At its foot our cart's column stands in a bracket: a horizontal foot plate, a vertical back plate, and a cheek at each side to join the two. This note is for the cheek, 24 a year.

Origin: top of the foot plate, on the column's centreline.
- The column is 25 mm deep front to back. The cheek's inner face lies 37.75 mm from the centreline, 0.25 mm off the column.
- A T-slot for M6 nuts runs up the middle of the column's side.
- The back plate's front face is level with the column's rear face; its top is 142.5 mm up. A cable rack begins at 144.5 mm.

A load on the radar arm bends the column forward with 95 N m, or sideways with 83 N m when the arm is swung. Assume that the two cheeks take all of it. The column must be removable from the bracket. Used outdoors.

Treat the pair as two short beams standing on the foot plate. At 25 mm deep, to match the column, and 6 mm thick, each has a section modulus of 625 mm³. 95 N m over both is 76 MPa. Welding softens 6061-T6 to roughly 110 MPa, so that holds, and the back plate helps too. At 4 mm the figure would be 114 MPa.

Sideways the cheeks work as a couple, 81.5 mm apart: about 1,020 N each, only 7 MPa.

The cheek is a laser-cut plate, 142.5 mm tall to end level with the back plate. It is welded to foot and back plate, and powder-coated with them afterwards, its inner face masked: a coat of about 0.1 mm there would use up 40% of the 0.25 mm that lets the column slide in. The column itself is screwed in so that it can come out. Three 6.6 mm holes, 36 mm apart from 43.5 mm upward, take M6 screws into the side slot. The lowest stays well clear of the weld at the foot.

The part in build123d (millimetres):

```python
"""Cheek, drawn lying flat: x runs along the column's depth, y up from the foot plate's top, z outward from the cheek's inner face.

CHEEK_SCREW_Z and BACK_TOP are heights above the floor.
"""

from build123d import *

CLEAR = {3: 3.4, 4: 4.5, 5: 5.5, 6: 6.6, 8: 9, 10: 11}
SHEET = 3
UP = (0, 0, 1)
UNDER = (Align.CENTER, Align.CENTER, Align.MAX)
TUB_Z = 57
TUB_H = 106
TUB_TOP = TUB_Z + TUB_H
GASKET_SQUEEZED = 1.5
LID_Z = TUB_TOP + GASKET_SQUEEZED  # the underside of deck and lid, which lie flush
DECK_Z = LID_Z + SHEET
CELL = 25
FOOT_T = 6
COLUMN_Z = DECK_Z + FOOT_T
CHEEK_T, CHEEK_SCREW_Z = 6, (217, 253, 289)
BACK_TOP = 316


def holes(places, d, deep):
    """Holes that go in against the z axis of each place."""
    with Locations(*places):
        Cylinder(d / 2, deep, align=UNDER, mode=Mode.SUBTRACT)


def outline(points):
    """A face from (x, y) corners; a third number rounds that corner."""
    with BuildSketch() as sketch:
        Polygon(*[p[:2] for p in points], align=None)
        for p in points:
            if len(p) > 2:
                fillet(sketch.vertices().sort_by_distance((p[0], p[1], 0))[0], p[2])
    return sketch.sketch


def along_z(section, z0, z1, mode=Mode.ADD):
    extrude(Plane.XY.offset(z0) * section, z1 - z0, dir=UP, mode=mode)


def rounded(x, y, r):
    return outline([(x[0], y[0], r), (x[1], y[0], r), (x[1], y[1], r), (x[0], y[1], r)])


with BuildPart() as cheek:
    along_z(rounded((-CELL / 2, CELL / 2), (0, BACK_TOP - COLUMN_Z), 1), 0, CHEEK_T)
    holes([(0, z - COLUMN_Z, CHEEK_T) for z in CHEEK_SCREW_Z], CLEAR[6], CHEEK_T)

result = cheek.part
```
